This screw drives an acetal nut with 1,000 N in either direction; it gets up to 2.2 N m and 200 rpm. All places are measured along its axis from the gear case's rear face.

- Ball bearing 12 x 32 x 10 at 20 to 30, which must hold it both ways. A shim 1.5 thick follows at 30. Behind the bearing the case is free back to 4, 20 mm across.
- A gear wheel, bore 14.15, runs loose on it from 31.8 to 47.9.
- A driver, bore 14.1, is cross-pinned at 56 with a 4 mm pin.
- Plain bush, bore 14.3, from 84 to 106.5.
- Nut: trapezoidal 14 x 9, three starts, 27 long; its rear end travels from 149.5 to 482.5.
- Tip bush, bore 10.3, from 511.5 to 523.5.

Greased, indoors.

Bright C45 bar of 14 mm already fits wheel, driver and root bush, so only the ends and the thread are turned.

For thrust both ways the bearing's inner ring is clamped: a 12 mm journal ends in a shoulder at 31.5, against the shim, and a 10 mm threaded tail from 5 takes a lock nut. The relief behind the thread is the thinnest spot in tension, 7.8 mm across: 1,000 N / 48 mm² = 21 MPa.

The three starts run from 149 to 509. A groove 14 mm long and 10 mm across lets the tool run out before them. It is too short to matter for buckling, which the thread's 10.5 mm core decides. With the nut far out, 458 mm from the bearing, Euler gives π² x 205,000 x 597 / 458² = 5.8 kN.

The tip is 10 mm, below the thread's core, so the nut can be wound on over it. It has a centre for the tailstock, which a bar this slender needs.

The model, in FreeCAD:

```python
"""Lead screw. About Z; z = 0 is the gear case's rear face."""

from math import radians, tan
import FreeCAD as App
import Part
from FreeCAD import Vector

LEAD_IN = 0.5
BRAKE_X = 48
BRAKE_L = 16
DRIVE_PIN_X = BRAKE_X + BRAKE_L / 2
DRIVE_PIN_D = 4
SCREW_D, SCREW_ROOT_D, SCREW_LEAD, SCREW_STARTS, FLANK = 14, 10.5, 9, 3, 15
SCREW_PITCH = SCREW_LEAD / SCREW_STARTS
SCREW_GROOVE = 1.05
THREAD_LEAD_IN = 2  # the cones on which screw and nut meet
BEARING_X = 20
BEARING_BORE = 12
BEARING_W = 10
SHIM_T = 1.5
SCREW_SHOULDER = BEARING_X + BEARING_W + SHIM_T
TAIL_X = 5
TAIL_D = 10
TAIL_RELIEF_D = 7.8
TAIL_RELIEF = 3
JOURNAL_X = BEARING_X + 1
THREAD_FROM, THREAD_TURNS, THREAD_RELIEF = 149, 40, 14
THREAD_TO = THREAD_FROM + THREAD_TURNS * SCREW_LEAD
TIP_D, TIP_X = 10, 522
CENTRE_DEPTH = 3


def turned(profile):
    """A solid of revolution from (radius, place along the axis) points."""
    points = [Vector(x, 0, z) for x, z in profile]
    half = Part.Face(Part.makePolygon(points + points[:1]))
    return half.revolve(Vector(0, 0, 0), Vector(0, 0, 1), 360)


def helical_groove(root_d, open_d, width, flank, lead):
    """One right-handed turn of a thread's groove about Z, starting on +X at z = 0."""
    flare = abs(open_d - root_d) / 2 * tan(radians(flank))
    path = Part.Wire(Part.makeHelix(lead, lead, root_d / 2).Edges)
    points = [Vector(root_d / 2, 0, -width / 2), Vector(open_d / 2, 0, -width / 2 - flare), Vector(open_d / 2, 0, width / 2 + flare), Vector(root_d / 2, 0, width / 2)]
    groove = Part.BRepOffsetAPI.MakePipeShell(path)
    groove.setBiNormalMode(Vector(0, 0, 1))
    groove.add(Part.makePolygon(points + points[:1]))
    groove.build()
    groove.makeSolid()
    return groove.shape()


def centre_hole(z):
    """The end of a turned profile at a 60 degree centre."""
    return [(CENTRE_DEPTH * tan(radians(30)), z), (0, z - CENTRE_DEPTH)]


# the thread is cut and has a run-out groove, where a screw works would roll it
r, tail, relief, journal, tip = SCREW_D / 2, TAIL_D / 2, TAIL_RELIEF_D / 2, BEARING_BORE / 2, TIP_D / 2
groove = helical_groove(SCREW_ROOT_D, SCREW_D + 0.4, SCREW_GROOVE, FLANK, SCREW_LEAD)
turn = Part.makeCylinder(r, SCREW_LEAD).rotated(Vector(0, 0, 0), Vector(0, 0, 1), 60)
turn = turn.cut([groove.translated(Vector(0, 0, k * SCREW_PITCH)) for k in range(-SCREW_STARTS, SCREW_STARTS + 1)], 1e-4).removeSplitter()
last_turn = turn.cut(turned([(tip, SCREW_LEAD), (r + 1, SCREW_LEAD), (r + 1, SCREW_LEAD - THREAD_LEAD_IN - 1)])).removeSplitter()
turns = [turn] * (THREAD_TURNS - 1) + [last_turn]
shank = turned([(0, TAIL_X), (tail - 1, TAIL_X), (tail, TAIL_X + 1), (tail, JOURNAL_X - TAIL_RELIEF), (relief, JOURNAL_X - TAIL_RELIEF), (relief, JOURNAL_X), (journal - LEAD_IN, JOURNAL_X),
                (journal, JOURNAL_X + LEAD_IN), (journal, SCREW_SHOULDER), (r - 0.3, SCREW_SHOULDER), (r, SCREW_SHOULDER + 0.3), (r, THREAD_FROM - THREAD_RELIEF), (tip, THREAD_FROM - THREAD_RELIEF), (tip, THREAD_FROM), (0, THREAD_FROM)])
shank = shank.cut(Part.makeCylinder(DRIVE_PIN_D / 2, 2 * SCREW_D, Vector(0, -SCREW_D, DRIVE_PIN_X), Vector(0, 1, 0)))
end = turned([(0, THREAD_TO), (tip, THREAD_TO), (tip, TIP_X - 1), (tip - 1, TIP_X), *centre_hole(TIP_X)])

parts = [part.translated(Vector(0, 0, THREAD_FROM + k * SCREW_LEAD)) for k, part in enumerate(turns)]
parts[0] = shank.fuse(parts[0])
parts[-1] = parts[-1].fuse(end)

# the turns are sewn into one skin, without the flat faces on which they meet
skin = Part.makeCompound([
    face for part in parts for face in part.Faces
    if not (isinstance(face.Surface, Part.Plane) and THREAD_FROM + 1 < face.CenterOfMass.z < THREAD_TO - 1)
])
skin.limitTolerance(1e-4)
screw = Part.Solid(Part.Shell(skin.Faces))

result = screw
Part.show(result)
```
